Two doors meet on the centreline of a switchboard's front and close round a fixed breaker; this is the right one, 1000 a year, indoors. From the centreline, the floor and the front face: its row runs from 876.3 to 1524 mm high and out to a post at 435 mm; the breaker's face, 274 x 299 mm, stands through the row, centred at 0, 1183.1. The door hangs by its own weight on 5 mm pins at 424.3 mm, 8.7 mm deep, opens at least 90°, and is held by M6 screws at 38.1 mm, 895.4 and 1505 mm high, to rails 21.5 mm deep, trapping the left door's 6 mm tongues. It carries an arc shield on 3.2 mm rivets at 38 and 204, 1350.5 and 1485.5 high, plates on 2.4 mm rivets at 123.5 and 270.5, 1417 high, and 177.5 and 232.5, 1324 high, and two optional 22.5 mm devices at 351, 926 and 1045 high. No gap may exceed 12 mm.

The door must swing past a breaker that stays where it is, so its inner edge has a notch, 138.5 mm wide and 304 mm high, that leaves about 2.5 mm round the breaker's face.

The rest is a pan of 1.5 mm DC01, 430.8 x 645.7 mm, flanged on all sides except at the notch. The flanges make up for the metal cut away, and those at top and bottom hold the hinge pins. They are 15.5 mm deep: the rails lie at 21.5 mm, and the difference is the 6 mm that the left door's tongues need. With the pins 7.5 mm from the outer edge, the door opens 108.6° before its face meets the post.

The two device openings are half-sheared by 1 mm. They stay shut, with no slit, until someone knocks them out. The lower one is 945 mm high, not at the brief's 926 mm. The lower rail's top edge is 914.4 mm high and 20 mm behind the sheet, only 11.6 mm below an axis at 926 mm. A common contact block, 30 mm wide, reaches at least 15 mm from its axis, so it would strike the rail and keep the door from shutting. At 945 mm there are 30.6 mm below the axis, enough for a block that stands upright and reaches about 25 mm, and the upper device is still 100 mm away. These 19 mm are a departure from the brief, which the lead engineer has to confirm.

At about 3 kg the door loads its pins lightly. It is punched on the turret and bent. Powder coating comes after the pins are welded in.

The model, in build123d:

```python
"""Right door. Its origin is the middle of the pan's face, 216.4 right of the centreline and 1199.75 above the floor: x to the right, y up, z toward the operator."""

from build123d import *

PITCH = 38.1
HEIGHT = 61 * PITCH
BASE_H = PITCH
MID_Z = (HEIGHT + BASE_H) / 2
FRAME_T, SKIN_T = 2.5, 1.5  # 12 and 16 gauge
CLEAR = 7
POST_STEP = 19
RAIL_Y = POST_STEP + FRAME_T
DOOR_ROW = (23, 17)
COVER_W, SEAM = 863.6, 2
TONGUE_T, DOOR_DROP = 6, 0.4
DOOR_DEPTH = RAIL_Y - TONGUE_T
HINGE_X, HINGE_Y, HINGE_D = COVER_W / 2 - 7.5, 8.7, 5
DOOR_SCREWS = [(PITCH, 23.5 * PITCH), (PITCH, 39.5 * PITCH)]
RIGHT_KNOCKOUTS = [(351, 945), (351, 1045)]  # the lower one's contact block clears the door rail
RIGHT_KNOCKOUT_D = 22.5
KNOCKOUT_SHEAR = 1
RIGHT_SHIELD = (121, 166)
SHIELD_Z, SHIELD_RISE = 1418, 135
RATING_PLATE = (197, 1417, 156, 74, 147, 2.5)
LISTING_PLATE = (205, 1324, 64, 32, 55, 2.5)
FACE_W = 274
FACE_H = 299
FACE_Y = 2


def turned(point, angle):
    return Vector(point).rotate(Axis.Z, angle)


def outline(*corners):
    """A polygon; a corner's third number is its radius."""
    corners = [tuple(corner) for corner in corners]
    with BuildSketch(mode=Mode.PRIVATE) as sketch:
        Polygon(*(corner[:2] for corner in corners), align=None)
        for corner in corners:
            if len(corner) > 2 and corner[2]:
                fillet(sketch.vertices().sort_by_distance((*corner[:2], 0))[0], corner[2])
    face = sketch.face()
    return face if face.normal_at().Z > 0 else -face


def folded(line, t, r=None):
    """The section of sheet t thick whose face follows the line, with the metal on its left and inside radius r."""
    r, line = r or t, [Vector(point) for point in line]
    ways = [(b - a).normalized() for a, b in zip(line, line[1:])]
    near, far = [], []
    for point, before, after in zip(line, [ways[0], *ways], [*ways, ways[-1]]):
        other = point + turned(before + after, 90) * (t / (1 + before.dot(after)))
        turn = before.cross(after).Z
        radii = (0, 0) if abs(turn) < 1e-6 else (r + t, r) if turn > 0 else (r, r + t)
        near.append((point.X, point.Y, radii[0]))
        far.append((other.X, other.Y, radii[1]))
    return outline(*near, *reversed(far))


def channel(width, leg, t):
    """A channel's section, its back on the x axis and its legs hanging."""
    return folded([(width / 2, -leg), (width / 2, 0), (-width / 2, 0), (-width / 2, -leg)], t)


def fold_pan(width, height, depth, t, ends=True):
    """A pan with its face on z = 0, flanged backward along top and bottom and, with ends, at both sides."""
    extrude(Plane.YZ * channel(height, depth, t), width / 2 - 2 * t * ends, both=True)
    if ends:
        extrude(Plane.XZ * channel(width, depth, t), height / 2 - 2 * t, both=True)


def holes(points, d, depth, plane=Plane.XY):
    """Holes square to a plane, to that depth on both sides of it."""
    with Locations(plane), Locations(*points):
        Cylinder(d / 2, 2 * depth, mode=Mode.SUBTRACT)


def half_shear(shape, h, t, plane=Plane.XY):
    """Pushes a patch of the sheet that lies under the plane down by h, without parting it."""
    extrude(plane.offset(-t) * shape, -h)
    extrude(plane * shape, -h, mode=Mode.SUBTRACT)


def grid(xs, ys):
    return [(x, y) for x in xs for y in ys]


def both(size, about=0):
    return about - size, about + size


def row_z(row):
    return (row[0] + row[1] / 2) * PITCH


def plate_rivets(plate):
    return grid(both(plate[4] / 2, plate[0]), [plate[1]])


def shield_rivets(shield):
    return grid(both(shield[1] / 2, shield[0]), both(SHIELD_RISE / 2, SHIELD_Z))


def knockouts(points, d):
    with BuildSketch(mode=Mode.PRIVATE) as sketch, Locations(*points):
        Circle(d / 2)
    return sketch.sketch


def leaf(side, seam_x):
    """Middle and width of a door or cover between a post and an upright seam."""
    outer, inner = side * COVER_W / 2, seam_x + side * SEAM / 2
    return (outer + inner) / 2, abs(outer - inner)


def door_face(side, seam_x, row):
    """The plane of a door's face, which counts in the cabinet's x and z."""
    return Plane.XY.shift_origin((-leaf(side, seam_x)[0], DOOR_DROP - row_z(row), 0))


def fold_door(side, seam_x, row):
    """A door's pan with its pin holes. Gives the plane of its face."""
    x, width = leaf(side, seam_x)
    fold_pan(width, row[1] * PITCH - SEAM, DOOR_DEPTH, SKIN_T)
    holes([(side * HINGE_X - x, -HINGE_Y)], HINGE_D, row[1] * PITCH, Plane.XZ)
    return door_face(side, seam_x, row)


def cut_breaker_door(face, shield):
    """The notch round the breaker, and the arc shield's rivet holes."""
    x, y = FACE_W / 2 + 2.5, FACE_H / 2 + 2.5
    notch = outline((-x, -y, 7), (x, -y, 7), (x, y, 7), (-x, y, 7))
    extrude(face * Pos(0, MID_Z + FACE_Y) * notch, -DOOR_DEPTH, mode=Mode.SUBTRACT)
    holes(shield_rivets(shield), 3.3, SKIN_T, face)


formed = True

with BuildPart() as part:
    face = fold_door(1, 0, DOOR_ROW)
    cut_breaker_door(face, RIGHT_SHIELD)
    holes(DOOR_SCREWS, CLEAR, SKIN_T, face)
    holes(plate_rivets(RATING_PLATE) + plate_rivets(LISTING_PLATE), RATING_PLATE[5], SKIN_T, face)
    if formed:
        half_shear(knockouts(RIGHT_KNOCKOUTS, RIGHT_KNOCKOUT_D), KNOCKOUT_SHEAR, SKIN_T, face)

result = part.part
```
